This ring closes the front of a sheet-metal guard round a hot exhaust tube, centres it, and holds it back against a fixed support at its rear. The datum is the guard's front edge. The guard is 81 mm outside with a 79 mm bore and ends there; its nearest slot starts about 40 mm behind, but a 19 mm hole in its side, through which a nozzle stands, starts 12.5 mm behind and must stay clear. The tube is 60 mm outside and ends 209 mm in front of the datum. The ring must come off by hand tool from outside, since the guard slides off forwards for service. It sees side knocks of about 32 N, rain and the tube's warmth. One per robot, 30 a year.

The ring has to grip a plain tube, because nothing may be welded or threaded onto it if the guard is to slide off. Two M4 set screws do this. They sit 40° either side of straight down, where they are out of view and push the ring firmly against the tube's top.

I turn it from thick aluminium tube, which wastes little metal and leaves enough wall for the threads, about 13 mm long. The bore is 60.4 mm, an easy slide. Behind the datum a spigot of 78.6 mm, 10 mm long, centres the guard. In front, an 8 mm thick rim of 87 mm stands 3 mm proud of the guard and covers its cut edge.

The rim's front corner is rounded to 2 mm, and a small tapered collar carries on 4 mm along the tube. Bare 6061 stands the weather.

CAD program (OpenSCAD, mm):

```openscad
// Front ring.

$fn = 192;

MUZZLE_D = 60;
SKIN_T = 1;
GUARD_D = 81;
GUARD_Y = [126, 512];
FRONT_RING_D = 87;
FRONT_RING_Y = 118;
RING_SPIGOT = 10;

RING_BORE = MUZZLE_D / 2 + 0.2;
RING_SEAT = GUARD_D / 2 - SKIN_T - 0.2;
RING_SCREWS = [230, 310];
RING_SCREW_Z = 3.5;
RING_SCREW_D = 4;

CHAMFER = 0.5;
SPIGOT_CHAMFER = 1;
RIM_FILLET = 2;

r = FRONT_RING_D / 2;
h = GUARD_Y[0] - FRONT_RING_Y;
eps = 0.1;

function polar(r, angle, centre = [0, 0]) =
    centre + r * [cos(angle), sin(angle)];

// The half section (radius, z) of the ring.
module profile() {
    polygon(concat(
        [
            [RING_BORE, -RING_SPIGOT + CHAMFER],
            [RING_BORE + CHAMFER, -RING_SPIGOT],
            [RING_SEAT - SPIGOT_CHAMFER, -RING_SPIGOT],
            [RING_SEAT, -RING_SPIGOT + SPIGOT_CHAMFER],
            [RING_SEAT, 0],
            [r - CHAMFER, 0],
            [r, CHAMFER]
        ],
        [for (i = [0:16]) polar(RIM_FILLET, i * 90 / 16, [r - RIM_FILLET, h - RIM_FILLET])],
        [
            [RING_BORE + 4, h],
            [RING_BORE + 3, h + 4],
            [RING_BORE + CHAMFER, h + 4],
            [RING_BORE, h + 4 - CHAMFER]
        ]
    ));
}

// A plain hole from z = 0 down, to subtract.
module bore(d, depth) {
    translate([0, 0, -depth])
        cylinder(d = d, h = depth + eps);
}

// A place whose z points outwards.
module radial(r, angle, z) {
    rotate([0, 0, angle])
        translate([r, 0, z])
            rotate([0, 90, 0])
                children();
}

difference() {
    rotate_extrude()
        profile();
    for (a = RING_SCREWS)
        radial(r, a, RING_SCREW_Z)
            bore(RING_SCREW_D, r - RING_BORE + 1);
}
```
